Behind the suction mouth of a floor robot we need something that wipes the floor, so that dirt does not pass under the mouth and away to the rear.

The robot's belly is flat and 10 mm above the floor. A mouth plate, 2.2 mm thick, is screwed against it. The plate has a stepped slot, 84.2 mm long: 4.2 mm wide for the upper 1 mm, and 1.6 mm wide from there down. The mouth itself is 75 mm long and ends 4 mm ahead of the slot's middle.

The lip drags over tiles, wood and rugs at 0.27 m/s in both directions. It meets edges 5 mm high, and must fold and come back without lifting the robot. We build 50,000 robots a year, with one each.

The section is the same over the whole length, so it can be extruded and cut. 50,000 pieces of 84 mm are 4.2 km a year, plenty for one die. TPE bends both ways and springs back.

The section is a T. Its head, 4 x 1 mm, fills the slot's upper step and is trapped when the plate is screwed to the belly, so it needs no glue and can be replaced.

The blade is 11 mm deep from the top of the head, so it overlaps the floor by 1 mm and is always a little bent. A blade of 10 mm only just touches the floor: a lip a few tenths short, or the first wear, leaves a gap that dust passes through. The blade tapers from 1.4 mm at the head to 0.9 at the tip, so the tip gives first and follows the floor, while the root stays upright in the slot. In a TPE of 5 MPa, and with its tip free to slide, it buckles at about 2 N, too little to lift a robot of 1.9 kg. At 84 mm the lip is 4.5 mm longer than the mouth at each end.

The model, in FreeCAD:

```python
"""Mouth lip. z = 0 is the top of its head, which lies against the belly; the floor is at z = -10."""

import FreeCAD as App
import Part
from FreeCAD import Vector

BELLY_Z = 10
OVERLAP = 1  # the straight blade reaches this far below the floor, so that it still wipes when worn
LIP_W = 84


def flipped(points, side=-1):
    return [(side * p[0], *p[1:]) for p in points]


def across(points, x0, x1):
    """A section (y, z) drawn along x."""
    corners = [Vector(x0, y, z) for y, z in points]
    face = Part.Face(Part.makePolygon(corners + corners[:1]))
    return face.extrude(Vector(x1 - x0, 0, 0))


LIP_HALF = [(0.45, -BELLY_Z - OVERLAP), (0.7, -1), (2, -1), (2, 0)]
LIP_SECTION = LIP_HALF + flipped(LIP_HALF[::-1])

result = across(LIP_SECTION, -LIP_W / 2, LIP_W / 2)
Part.show(result)
```
